A servo's reduction has a compound gear that spins on a fixed pin. This is its small half. Sizes in mm, heights from the bush flange on which it runs.

- Pin: hardened, 2.5 across. The gear turns on it at about 2,160 rpm, greased.
- The large half is an aluminium wheel 1.2 thick, at height 0 to 1.2, which must be carried and driven without slip. Its hole is free to follow this part.
- It drives a steel wheel of 53 teeth, module 0.4, 20°, profile shift -0.4, at 13 centre distance, height 1.6 to 4.0.
- Another gear on the same pin rests on its top, at height 4.4.
- Torque at stall: 0.104 N m, 43 N at the teeth.
- No heat treatment after cutting, to keep the bore true.
- Yearly need: 20,000.

Flank pressure picks the steel: 474 √(43 / (2.4 x 4.8) x 1.23) = 1,020 MPa at stall. 42CrMo4 bar, bought tempered to 30 HRC, should bear about 1,230 at rest. It is still soft enough to turn, ream and hob, so nothing distorts afterwards.

The pinion has 12 teeth, the rest of the 65 that fit 13 mm at module 0.4, with +0.4 shift. The bore is 2.54 mm, for 0.04 of running play, and leaves 0.79 mm of wall under the tooth roots.

Its length of 4.4 mm fills the space up to the next gear. The lowest 1.2 mm is turned down to 5.2 mm and keeps the lower part of its teeth. This stub presses into a matching hole in the wheel and drives it positively. The full teeth above form the shoulder that the wheel is pressed against. One hob pass cuts both.

The part in build123d (millimetres):

```python
"""First pinion."""

import math
from build123d import *

MESH_1, MESH_2, MESH_3, MESH_4 = (0.4, 11, 54), (0.4, 12, 53), (0.5, 11, 41), (0.7, 12, 34)
SHIFT, PRESSURE_ANGLE = 0.4, 20  # pinions +, wheels -
BACKLASH, FAST_BACKLASH = 0.014, 0.055  # off each gear; more off the first two wheels, which turn fast
GEAR_BORE = 2.54
KEYED_PRESS = 0.04
EDGE = 0.15
GEAR_GAP = 0.4
FIRST_Z = 34.7
FIRST_WHEEL_T = 1.2
SECOND_WHEEL_T = 2.4
SECOND_Z = FIRST_Z + FIRST_WHEEL_T + GEAR_GAP
THIRD_Z = SECOND_Z + SECOND_WHEEL_T + GEAR_GAP
STUB_1 = 5.2


def polar(r, angle, x=0):
    return (x + r * math.cos(math.radians(angle)), r * math.sin(math.radians(angle)))


def section(points):
    """A half section in radius and height, to revolve; or a side view in x and z."""
    with BuildSketch(Plane.XZ) as side:
        Polygon(*points, align=None)
    return side.sketch


def plain_bore(d, length, edge=EDGE):
    """The inside of a turned section, from top to bottom, with both mouths broken."""
    return [(d / 2 + edge, length), (d / 2, length - edge), (d / 2, edge), (d / 2 + edge, 0)]


class Gear:
    """An involute spur gear with a tooth on +x."""

    def __init__(self, module, teeth, shift, backlash=BACKLASH):
        self.module, self.teeth, self.shift, self.backlash = module, teeth, shift, backlash
        self.pitch = module * teeth / 2
        self.base = self.pitch * math.cos(math.radians(PRESSURE_ANGLE))
        self.tip = self.pitch + module * (1 + shift)
        self.root = self.pitch - module * (1.25 - shift)

    def half(self, r):
        """Half the angle that a tooth spans at radius r."""
        pressure, there = math.radians(PRESSURE_ANGLE), math.acos(min(1, self.base / r))
        thickness = self.module * (math.pi / 2 + 2 * self.shift * math.tan(pressure)) - self.backlash
        return math.degrees(thickness / (2 * self.pitch) + math.tan(pressure) - pressure - math.tan(there) + there)

    def sketch(self):
        foot, top, step = max(self.base, self.root + 0.35 * self.module), self.tip + 0.05 * self.module, 360 / self.teeth
        with BuildSketch() as plan:
            with BuildLine():
                for a in (k * step for k in range(self.teeth)):
                    for side in (-1, 1):
                        ThreePointArc(*[polar(r, a + side * self.half(r)) for r in (foot, (foot + top) / 2, top)])
                    Line(polar(top, a - self.half(top)), polar(top, a + self.half(top)))
                    ThreePointArc(polar(foot, a + self.half(foot)), polar(self.root, a + step / 2), polar(foot, a + step - self.half(foot)))
            make_face()
        return plan.sketch

    def socket(self, stub_d):
        """Corners of the broached hole that grips this pinion's stub."""
        low, high = self.root + 0.55 * self.module, (stub_d - KEYED_PRESS) / 2
        flank = [(r, self.half(r)) for r in (low, high)]
        tooth = [(r, -a) for r, a in flank] + [(high, 0)] + flank[::-1]
        return [polar(r, k * 360 / self.teeth + a) for k in range(self.teeth) for r, a in tooth]


(MOTOR_PINION, FIRST_WHEEL), (FIRST_PINION, SECOND_WHEEL), (SECOND_PINION, THIRD_WHEEL), (THIRD_PINION, OUTPUT_WHEEL) = [
    (Gear(m, pinion, SHIFT), Gear(m, wheel, -SHIFT, backlash))
    for (m, pinion, wheel), backlash in ((MESH_1, FAST_BACKLASH), (MESH_2, FAST_BACKLASH), (MESH_3, BACKLASH), (MESH_4, BACKLASH))]


def pinion_outside(gear, length, stub_d=0, stub_l=0, stub_up=False):
    """A pinion's blank from bottom to top, with its stub at one end."""
    stub = [(stub_d / 2 - EDGE, 0), (stub_d / 2, EDGE), (stub_d / 2, stub_l), (gear.tip, stub_l)] if stub_d else [(gear.tip - EDGE, 0), (gear.tip, EDGE)]
    points = stub + [(gear.tip, length - EDGE), (gear.tip - EDGE, length)]
    return [(r, length - z) for r, z in points[::-1]] if stub_up else points


FIRST_PINION_L = THIRD_Z - FIRST_Z
FIRST_PINION_BLANK = pinion_outside(FIRST_PINION, FIRST_PINION_L, STUB_1, FIRST_WHEEL_T)
gear = FIRST_PINION
blank = FIRST_PINION_BLANK
bore = GEAR_BORE

length = blank[-1][1]
with BuildPart() as part:
    revolve(section(blank + (plain_bore(bore, length) if bore else [(0, length), (0, 0)])), Axis.Z)
    extrude(gear.sketch(), length, mode=Mode.INTERSECT)

result = part.part
```
